A welding robot's wrist has two joints with the same slim bearing, one for bending and one for rolling the torch. Each needs a ring that keeps the bearing in its aluminium housing and carries the grease seal.

Interfaces, from the joint's axis and the housing's face:
- bearing 70 × 86 × 8, its outer ring 1.5 mm below the face in a bore of 86;
- eight M3 threads, 8 mm deep, on Ø94;
- seal 76 × 84 × 4.5, on a turning track of Ø76.

Limits:
- neighbouring parts swing past 8.5 mm in front of the face;
- outside diameter 104 at most.

Load: a tilting moment of up to 140 N m on the bearing. Spatter and dust outside, grease inside. One design for both joints, 1,600 a year.

Space decides this part. Between the seal's Ø84 and an outside of Ø103, the M3 heads need sunk holes of Ø6. That leaves walls of only 2 mm inside them and 1.5 mm outside. I turn the ring from C45 steel, which stands this better than aluminium, and blacken it.

It is 6.5 mm high, so 2 mm stays free below the swinging parts. The screw heads lie 3.2 mm deep on 3.3 mm of steel, and nothing projects.

A spigot of Ø85.96, 1.5 mm long, centres the ring in the bearing's bore and holds the outer ring down. It is just as long as the bearing lies deep, so the sizes alone clamp nothing. The fitter lays foil on the outer ring, or under the flange, until the flange stands about 0.03 mm off the face before the screws are tightened.

The moment pushes the outer ring against the spigot, at about Ø83, with 4 × 140 / (8 × 0.083) = 0.84 kN for the worst screw. The flange pries on its outer edge, 10 mm from that push and 4.5 mm from the screw, which makes at most 0.84 × 10 / 4.5 = 1.9 kN. An M3 at 1.3 N m in aluminium holds about 2.2 kN. That is enough, but with little to spare, so the screws are set with a torque wrench.

The seal's seat is 5 mm deep for the 4.5 mm seal, so the lip's housing lies just below the surface. Under it, a 3 mm floor narrows to Ø80 and clears the track by 2 mm. Flange sealant between the ring and the housing's face keeps the grease from creeping out there.

The part in build123d (millimetres):

```python
"""Wrist retainer."""

import math
from typing import NamedTuple
from build123d import *

PITCH = {3: 0.5, 4: 0.7, 5: 0.8, 6: 1, 8: 1.25, 10: 1.5, 12: 1.75, 16: 2, 28: 1}  # ISO 261: coarse, and fine for M28
CLEAR = {3: 3.4, 4: 4.5, 5: 5.5, 6: 6.6, 8: 9, 10: 11, 12: 13.5, 16: 18}  # ISO 273
SINK = {3: 6, 4: 8, 5: 10, 6: 11, 8: 15, 10: 18, 12: 20, 16: 34}
LEAD_IN = 0.5
PLAY = 0.04
RAMP_LENGTH, RAMP_ANGLE = 2, 20  # ISO 3601, DIN 3760: an O-ring's way into its bore, and a lip's way onto its track
WAYS = {"+X": (0, 90, 0), "-X": (0, -90, 0), "+Y": (-90, 0, 0), "-Y": (90, 0, 0), "+Z": (0, 0, 0), "-Z": (180, 0, 0)}


def facing(way, x=0, y=0, z=0):
    """A place on a face that looks along way."""
    return Pos(x, y, z) * Rot(*WAYS[way])


def side(out, x=0, z=0):
    """A place at y = -out that looks along -Y."""
    return facing("-Y", x, -out, z)


def up(height):
    return Pos(0, 0, height)


def polar(radius, angle):
    return radius * math.cos(math.radians(angle)), radius * math.sin(math.radians(angle))


def spots(place, points):
    return [place * Pos(p[0], p[1]) for p in points]


def bolt_circle(place, d, count, start=0):
    return spots(place, [polar(d / 2, start + 360 * k / count) for k in range(count)])


def corners(x0, y0, x1, y1, radius=0):
    return [(x0, y0, radius), (x1, y0, radius), (x1, y1, radius), (x0, y1, radius)]


class Holes(NamedTuple):
    """Like holes, each going down from its place. sink: diameter and height of a counterbore above the place; point: the drill's cone, in diameters."""
    places: list
    d: float
    depth: float
    kind: str = "drilled"
    blind: bool = False
    sink: tuple = ()
    point: float = 0.18

    @property
    def drill(self):
        return {"drilled": self.d, "reamed": round(self.d - 0.2, 1)}.get(self.kind) or self.d - PITCH[self.d]

    @property
    def drill_depth(self):
        return self.depth + (2 * PITCH[self.d] if self.kind == "tapped" else 1)


class Bore(NamedTuple):
    """A round seat going down from its place, opened from a cored hole. It is finished to size if it has a lead-in, or is fine."""
    place: Location
    d: float
    depth: float
    cored: float = 0
    lead_in: float = 0
    fine: bool = False


class Ramp(NamedTuple):
    """The slim cone at the mouth of a bore that an O-ring enters."""
    place: Location
    d: float


class Land(NamedTuple):
    """A round face at its place, cleared of the stock above it. With a spigot, inner is the spigot's diameter."""
    place: Location
    inner: float
    outer: float
    stock: float
    spigot: float = 0


class Flat(NamedTuple):
    """An oblong face or pocket floor at its place, cleared of the stock above it."""
    place: Location
    x0: float
    y0: float
    x1: float
    y1: float
    stock: float
    radius: float = 11


class BackFace(NamedTuple):
    """A seat that looks away from its place's z axis, and is faced through the bore in its middle."""
    place: Location
    d: float
    stock: float


def clearance(places, size, depth, sunk=0):
    return Holes(places, CLEAR[size], depth, sink=(SINK[size], sunk) if sunk else ())


WRIST_BEARING = (70, 86, 8)
WRIST_SEAL = (76, 84, 4.5)
RETAINER_SCREWS = (94, 8, 22.5)
WRIST_RETAINER = [(80, -1.5), (WRIST_BEARING[1] - PLAY, -1.5, 0.3), (WRIST_BEARING[1] - PLAY, 0), (103, 0), (103, 6.5, LEAD_IN), (WRIST_SEAL[1], 6.5, 0.3), (WRIST_SEAL[1], 1.5), (80, 1.5)]
WRIST_RETAINER_CUTS = {"screw holes": clearance(bolt_circle(up(3.3), *RETAINER_SCREWS), 3, 3.3, 3.2)}


def outline(points, place=up(0)):
    """A face from corners (x, y, radius)."""
    face = Face(Wire.make_polygon([(x, y, 0) for x, y, _ in points]))
    for x, y, radius in points:
        if radius:
            face = face.fillet_2d(radius, [face.vertices().sort_by_distance((x, y, 0))[0]])
    return place * (face if face.normal_at().Z > 0 else -face)


def chamfered(profile):
    """The corners (radius, z, rounding) of a turned profile of (diameter, z, chamfer); a negative chamfer is a rounding."""
    points, result = [Vector(p[0] / 2, p[1]) for p in profile], []
    for k, (point, given) in enumerate(zip(points, profile)):
        near, edge = (points[k - 1], points[(k + 1) % len(points)]), sum(given[2:])
        result += [tuple(point + (n - point).normalized() * edge) for n in near] if edge > 0 else [(point.X, point.Y, -edge)]
    return result


def turn(profile, place=up(0), mode=Mode.ADD):
    """Revolves a profile about the z axis of a place."""
    return revolve(outline(chamfered(profile), place * side(0)), Axis.Z.located(place), mode=mode)


def rod(d, z0, z1, bore=0):
    return [(bore, z0), (d, z0), (d, z1), (bore, z1)]


def removed_by(cut):
    """The solids that a machined feature takes away."""
    if isinstance(cut, Flat):
        return [extrude(outline(corners(*cut[1:5], cut.radius), cut.place), cut.stock, mode=Mode.PRIVATE)]
    if isinstance(cut, BackFace):
        return [turn(rod(cut.d, -cut.stock, 0), cut.place, Mode.PRIVATE)]
    if isinstance(cut, Ramp):
        return [turn([(0, -RAMP_LENGTH), (cut.d, -RAMP_LENGTH), (cut.d + 2 * RAMP_LENGTH * math.tan(math.radians(RAMP_ANGLE)), 0), (0, 0)], cut.place, Mode.PRIVATE)]
    if isinstance(cut, Land):
        profile = rod(cut.outer, 0, cut.stock, cut.inner)
        if cut.spigot:
            profile[3:] = [(cut.inner - 2 * LEAD_IN, cut.spigot), (cut.inner, cut.spigot - LEAD_IN)]
        return [turn(profile, cut.place, Mode.PRIVATE)]
    if isinstance(cut, Bore):
        mouth = [(cut.d, -cut.lead_in), (cut.d + 2 * cut.lead_in, 0)] if cut.lead_in else [(cut.d, 0)]
        return [turn([(0, -cut.depth), (cut.d, -cut.depth), *mouth, (0, 0)], cut.place, Mode.PRIVATE)]
    end = [(0, -cut.depth - 0.5), (cut.d, -cut.depth - 0.5)]
    if cut.blind:
        end = [(0, -cut.drill_depth - cut.point * cut.drill), (cut.drill, -cut.drill_depth), (cut.drill, -cut.depth), (cut.d, -cut.depth)]
    mouth = [(cut.sink[0], 0), cut.sink, (0, cut.sink[1])] if cut.sink else [(0, 0)]
    return [turn([*end, (cut.d, 0), *mouth], place, Mode.PRIVATE) for place in cut.places]


def machine(*cuts):
    """Takes faces, bores and holes out of the piece that is being built."""
    if cuts:
        add([solid for cut in cuts for solid in removed_by(cut)], mode=Mode.SUBTRACT)


profile = WRIST_RETAINER
cuts = WRIST_RETAINER_CUTS
drillings = ()

with BuildPart() as piece:
    turn(profile)
    machine(*(cuts or {}).values(), *drillings)

result = piece.part
```
